Needed: the upright housing of a bedside suction unit, 2,000 a year, lowered over finished insides. x from the middle, y from the front face at the top, z from the floor.

1. Below, it stands at z 27.5 on a base 245 × 355 at its edge, whose lip is 231 × 341 (centre y 170) and reaches z 35.
2. An inner tray, 225.3 wide at z 255, must pass.
3. Above, a lid closes at z 392: skirt 228 wide, 3 thick, front at y 1. The skirt has notches 4 wide and 2.7 high at x ±92, for keys on the housing. It turns on Ø4 grooved pins at y 347, z 392, between lid lobes at x ±105.3 and ±111.
4. Front: a port plate 82 × 114 (R15) seats at y −0.8, centred at z 319.5. Screws of 2.9 at x ±31, z 276 and 365. Behind it pass a Ø46 neck at z 307 and a latch case 48.4 wide up to z 369.5. The latch's pin, Ø3 and 50 long, lies loose in the case at y 1.5, z 338; the housing must keep it in.
5. Rear: connectors need an opening 180 wide up to z 185; M3 threads at x ±80, z 196.
6. Room: 280 wide, 400 deep. Mains inside.
7. Two tanks and a filter lift out through the top. Together they reach to x ±106.5, and from y 20 to 331.

One tall piece with side openings, a recess and hinge ears suits injection moulding. ABS V0 covers the mains inside. It is moulded upright over a single core, with slides for front, rear and the two pin bores.

The core is long, so the tall walls have 0.6° of draft. The body is 230 × 340 mm at the top and widens by 3.8 mm a side toward its foot, which also lets it pass the tray. Walls are 3 mm.

A small flared rim at the foot covers the base's edge. At the top, a lip stands 6 mm up inside the lid's skirt with 0.7 mm of play, so a spill running off the lid stays outside.

The port plate sits in a pocket with about 0.4 mm round it, inside a raised, rounded surround. The hinge ears stand on the rear corners, 4.4 mm thick at the pin, and so fit the 5.7 mm between the lobes. Their sloped undersides run 21 mm down into the wall.

CAD program (CadQuery, mm):

```python
"""Shell."""

from math import radians, tan
import cadquery as cq

DRAFT = 0.6  # least draft of every moulded wall
WALL = 2.5  # inner mouldings
WIDTH, DEPTH, CORNER = 230, 340, 17
MIDDLE = (0, DEPTH / 2)
SHELL_Z = 27.5
SEAM_Z = 392
SHELL_WALL, FLARE = 3, 4
LIP_INSET, LIP_H, MOUTH_INSET = 4.7, 6, 7  # the lip under the lid
REST_X, REST_W, REST_H = 92, 3, 2.5  # two keys in the seam, which stand in notches of the lid's skirt
NOTCH_W, NOTCH_Z = 180, 185  # opening for the connectors
REAR_SCREWS = [(-80, 196), (80, 196)]  # x, z
HINGE_OUT = 7
HINGE_R = 6
HINGE_PIN = 4
HINGE_Y = DEPTH + HINGE_OUT
EAR_X, EAR_T, EAR_ROOT, EAR_DROP = 108.2, 4.4, 8, 21  # the shell's ears stand on its rear corners
PORT_Z, PORT_Y = 307, -0.8  # the axis, and the pad on which the plate sits
PLATE = (82, 114, 15)
PLATE_UP = 12.5
SURROUND, SURROUND_H, SURROUND_CREST, SURROUND_BLEND = 5, 5, 3, 2
WINDOW_W = 43
PLATE_SCREWS = [(x, y) for y in (-31, 58) for x in (-31, 31)]
PLATE_CLEAR = 3.6
SOCKET_NECK = 46
ROOF_UP = 60


def lean(height, draft=DRAFT):
    """How far a drafted wall moves over that height."""
    return abs(height) * tan(radians(draft))


def inset(size, by):
    """A rounded rectangle (length, width, radius) drawn in by that much all round."""
    return (size[0] - 2 * by, size[1] - 2 * by, size[2] - by)


def plan(z, by=0):
    """The shell's outline at height z, drawn in by that much."""
    return inset((WIDTH, DEPTH, CORNER), by - lean(SEAM_Z - z))


def level(z):
    """A workplane at height z in the middle of the shell."""
    return cq.Workplane("XY", origin=(*MIDDLE, z))


def to_front(x, y, z):
    """A workplane whose z looks to the front and whose y looks up."""
    return cq.Workplane("XZ", origin=(x, y, z))


def to_rear(x, y, z):
    """A workplane whose z looks to the rear and whose y looks up."""
    return cq.Workplane(cq.Plane((x, y, z), (-1, 0, 0), (0, 1, 0)))


def drafted(base, size, height, draft=DRAFT):
    """A block of size (length, width, corner radius) on the workplane that narrows by its draft."""
    outline = cq.Sketch().rect(size[0], size[1]).vertices().fillet(size[2])
    return base.placeSketch(outline).extrude(height, taper=draft)


def shell_room(by=SHELL_WALL):
    room = drafted(level(SHELL_Z), plan(SHELL_Z, by), SEAM_Z - by - SHELL_Z)
    return room.faces(">Z").edges().fillet(1.5)


def port_opening():
    """The hole behind the plate for the socket's neck and the latch."""
    height = ROOF_UP - 10
    window = (
        to_front(0, PORT_Y - 1, PORT_Z)
        .center(0, ROOF_UP + WALL + 0.8 - height / 2)
        .rect(WINDOW_W + 9, height)
        .extrude(-7)
        .edges("|Y")
        .fillet(2)
    )
    neck = to_front(0, PORT_Y - 1, PORT_Z).circle(SOCKET_NECK / 2 + 0.5).extrude(-7)
    return neck.union(window)


EAR_SLOPE = [(DEPTH - EAR_ROOT, SEAM_Z - EAR_DROP), (HINGE_Y + HINGE_R + 0.2, SEAM_Z - 4)]


def hinge_ear():
    web = (
        cq.Workplane("YZ", origin=(-EAR_T, 0, 0))
        .polyline([*EAR_SLOPE, (HINGE_Y + HINGE_R, SEAM_Z), (DEPTH - EAR_ROOT, SEAM_Z)])
        .close()
        .extrude(2 * EAR_T)
    )
    eye = cq.Workplane("YZ", origin=(-EAR_T, HINGE_Y, SEAM_Z)).circle(HINGE_R - 0.1).extrude(2 * EAR_T)
    sides = (
        cq.Workplane("XY", origin=(0, HINGE_Y, SEAM_Z - EAR_DROP - 1))
        .rect(EAR_T + 2 * lean(EAR_DROP), 40)
        .extrude(EAR_DROP + 11, taper=DRAFT)
    )
    return web.union(eye).intersect(sides)


shell = drafted(level(SHELL_Z), plan(SHELL_Z), SEAM_Z - SHELL_Z)
shell = shell.union(drafted(level(SHELL_Z), plan(SHELL_Z, -FLARE), 2, 3))

# the cove above the rim
reach = lean(SEAM_Z - SHELL_Z) + FLARE / 2
shell = shell.edges(
    cq.selectors.BoxSelector(
        (-WIDTH / 2 - reach, -reach, SHELL_Z + 1.5),
        (WIDTH / 2 + reach, DEPTH + reach, SHELL_Z + 2.5),
        boundingbox=True,
    )
).fillet(3.2)

shell = shell.union(drafted(level(SEAM_Z), plan(SEAM_Z, LIP_INSET), LIP_H, 1))

for x in (-REST_X, REST_X):
    rest = (
        cq.Workplane("XY", origin=(x, LIP_INSET / 2 + 0.75, SEAM_Z))
        .rect(REST_W, LIP_INSET + 0.5)
        .extrude(REST_H, taper=2)
    )
    shell = shell.union(rest)

for x in (-EAR_X, EAR_X):
    shell = shell.union(hinge_ear().translate((x, 0, 0)))

shell = shell.cut(shell_room())
shell = shell.cut(drafted(level(SEAM_Z - SHELL_WALL), plan(SEAM_Z, MOUTH_INSET - 0.1), SHELL_WALL + LIP_H))

# the port's surround and pad
surround = (
    drafted(to_front(0, PORT_Y + 1.4, PORT_Z + PLATE_UP), inset(PLATE, -SURROUND - 1.2), SURROUND_H + 1.4, 30)
    .faces("<Y")
    .edges()
    .fillet(SURROUND_CREST)
)
shell = (
    shell.union(surround)
    .edges(cq.selectors.BoxSelector((-50, -2, 250), (50, 0.5, 388), boundingbox=True))
    .fillet(SURROUND_BLEND)
)
shell = shell.cut(
    drafted(to_rear(0, PORT_Y - SURROUND_H - 1, PORT_Z + PLATE_UP), inset(PLATE, -0.45), SURROUND_H + 1, 1)
)
shell = shell.cut(port_opening())
shell = shell.cut(to_front(0, PORT_Y, PORT_Z).pushPoints(PLATE_SCREWS).circle(PLATE_CLEAR / 2).extrude(-6))

# hinge pin
shell = shell.cut(cq.Workplane("YZ", origin=(-WIDTH / 2, HINGE_Y, SEAM_Z)).circle(HINGE_PIN / 2).extrude(WIDTH))

# rear opening and its screws
shell = shell.cut(drafted(to_front(0, DEPTH + 12, 0), (NOTCH_W + 1, 2 * NOTCH_Z, 10), 16, 2))
shell = shell.cut(to_front(0, DEPTH + 5, 0).pushPoints(REAR_SCREWS).circle(1.8).extrude(10))

result = shell
```
